Please design the flange that bolts a high-voltage feedthrough to a CF16 port. We need 400 a year.

The sealing face is the datum and follows the standard: 33.8 mm across, 7.5 mm thick, six 4.4 mm holes on 27 mm. The gasket recess is 21.4 mm across with its floor 1.2 mm deep. The knife tip is on 18.3 mm, 0.65 mm below the face, and its flank falls outward at 20°. The copper gasket is 21.25 by 16 by 2 mm.

A stock tube, 19.05 mm outside (up to 0.1 mm over) and bored to 16 mm, joins from the air side, vacuum tight. A 12.7 mm conductor at 2.5 kV runs down the centre. The tube passes on 100 N sideways, acting 74.6 mm from the datum.

It is baked at 450 °C and faces ultra-high vacuum. Our lathe has no face-grooving tool.

The standard fixes the front, so my choices are the material, the tube's seat and how to make the knife edge. I use 304: it welds to the tube, stands the bake and is much harder than the copper gasket.

The seat is 19.2 mm across, which still takes tube at the top of its tolerance. It is 4.5 mm deep, so the tube is steadied against the side load. That leaves 1.8 mm of metal between seat and recess floor. The through bore is 16 mm, flush with the tube's, so the joint can be welded from the vacuum side without leaving a crevice there. Round the live conductor it leaves 1.65 mm, or 1.5 kV/mm on average and 1.7 kV/mm at the conductor's surface.

The blank is turned from bar and the holes are drilled in a jig. The knife's flank is turned last, with a boring tool. It needs no face-grooving tool, since the flank is open towards the bore: a 55° insert with a 0.1 mm nose reaches into the 70° corner between flank and wall. A 0.1 mm radius joins flank and recess wall, and the outer rims are chamfered 0.8 mm.

CAD program (FreeCAD, mm):

```python
"""Flange."""

import math

import FreeCAD as App
import Part
from FreeCAD import Vector

EDGE = 0.2
FLANGE_D = 33.8
FLANGE_T = 7.5
FLANGE_CHAMFER = 0.8
BOLTS, BOLT_HOLE, BOLT_CIRCLE = 6, 4.4, 27
RECESS_D, RECESS_DEPTH = 21.4, 1.2  # takes the CF16 copper gasket
KNIFE_D, KNIFE_DEPTH, KNIFE_SLOPE, KNIFE_BACK = 18.3, 0.65, 20, 70
RECESS_R = 0.1  # where the knife's flank meets the wall
KNIFE_ROOT = KNIFE_DEPTH + (RECESS_D - KNIFE_D) / 2 * math.tan(math.radians(KNIFE_SLOPE))
KNIFE_FOOT_D = KNIFE_D - 2 * (RECESS_DEPTH - KNIFE_DEPTH) / math.tan(math.radians(KNIFE_BACK))
PORT_BORE, TUBE_SEAT_D, TUBE_SEAT = 16, 19.2, 4.5  # the seat takes stock tube 0.1 oversize


def rims(piece, d, z):
    """The round edges at the given (diameter, z)."""
    return [edge for edge in piece.Edges if isinstance(edge.Curve, Part.Circle)
            and abs(2 * edge.Curve.Radius - d) + abs(edge.Curve.Center.z - z) < 0.001]


def half_section(*corners):
    """A polygon from (diameter, z), to revolve."""
    points = [Vector(d / 2, 0, z) for d, z in corners]
    return Part.Face(Part.makePolygon(points + points[:1]))


flange = half_section(
    (PORT_BORE, RECESS_DEPTH), (KNIFE_FOOT_D, RECESS_DEPTH), (KNIFE_D, KNIFE_DEPTH),
    (RECESS_D, KNIFE_ROOT), (RECESS_D, 0),
    (FLANGE_D - 2 * FLANGE_CHAMFER, 0), (FLANGE_D, FLANGE_CHAMFER),
    (FLANGE_D, FLANGE_T - FLANGE_CHAMFER), (FLANGE_D - 2 * FLANGE_CHAMFER, FLANGE_T),
    (TUBE_SEAT_D, FLANGE_T), (TUBE_SEAT_D, FLANGE_T - TUBE_SEAT),
    (PORT_BORE, FLANGE_T - TUBE_SEAT),
).revolve(Vector(0, 0, 0), Vector(0, 0, 1), 360)
flange = flange.makeFillet(RECESS_R, rims(flange, RECESS_D, KNIFE_ROOT))

hole = Part.makeCylinder(BOLT_HOLE / 2, FLANGE_T, Vector(BOLT_CIRCLE / 2, 0, 0))
for i in range(BOLTS):
    flange = flange.cut(hole.rotated(Vector(0, 0, 0), Vector(0, 0, 1), i * 360 / BOLTS))
flange = flange.makeChamfer(EDGE, rims(flange, BOLT_HOLE, 0))

result = flange
Part.show(result)
```
